A dropped spanner must not short a cart's 48 V battery while its hatch is open. Design the loose cover that lies on the pole bolts.

Datum is the battery's middle, in mm. The cells fill 641 (x) × 687 (y) inside a steel tray of 650 × 696. The tray's walls end 64 below the cells' tops; only its four lifting ears, near x = ±290 on the ends at y = ±348, rise higher than the bolt heads. Bolt heads stand 19 above the cells, spread over the whole area. Ribs of the closed hatch pass 12 above the bolt heads, and may come down 2 under load.

Two end poles, at (±267.5, −290.5), have insulating boots that stand higher than the bolts. A boot is 30 across. Its 12 mm cable leaves at 45 degrees, toward the middle and the edge at y = −343.5, and crosses that edge near x = ±215.

Acid mist and hydrogen rise from the cells. It is lifted off by hand for service. 60 a year.

EPDM rubber insulates, stands acid mist and drapes over the bolt heads, so it needs no fastening. At 3 mm thick it leaves 9 mm under the hatch's ribs, or 7 with the hatch loaded. It weighs under 2 kg.

The outline equals the cells' own, 641 × 687 mm. That covers every bolt but the two under boots, and leaves 4.5 mm to the tray's lifting ears. The tray's walls end below the mat, so gas escapes from under its edge all round.

The booted end poles stand too high to be covered, so two corners are notched: 140 mm along x and 72 along y. The notch passes the boot by 4 mm and is long enough for the cable to leave at its angle. Its inner corner has a 10 mm radius, so that it doesn't start a tear when the mat is pulled off.

It is laser-cut from sheet, with no cutting die.

The part in FreeCAD (millimetres):

```python
"""Pole mat. The two end poles stand in its notches, under their boots."""

import FreeCAD as App
import Part
from FreeCAD import Vector

CELL_SIZE = (106, 171, 300)
CELL_GRID = (6, 4)
CELL_GAP = 1
CELL_X, CELL_Y = CELL_SIZE[0] + CELL_GAP, CELL_SIZE[1] + CELL_GAP
MAT_T = 3
MAT_NOTCH = (140, 72)

wide, long = CELL_GRID[0] * CELL_X - CELL_GAP, CELL_GRID[1] * CELL_Y - CELL_GAP
mat = Part.makeBox(wide, long, MAT_T, Vector(-wide / 2, -long / 2, 0))

notch = Part.makeBox(2 * MAT_NOTCH[0], 2 * MAT_NOTCH[1], MAT_T, Vector(-MAT_NOTCH[0], -MAT_NOTCH[1], 0))
notch = notch.makeFillet(10, [e for e in notch.Edges if abs(e.BoundBox.ZLength - MAT_T) < 0.01])
for x in (-wide / 2, wide / 2):
    mat = mat.cut(notch.translated(Vector(x, -long / 2, 0)))

result = mat.removeSplitter()
Part.show(result)
```
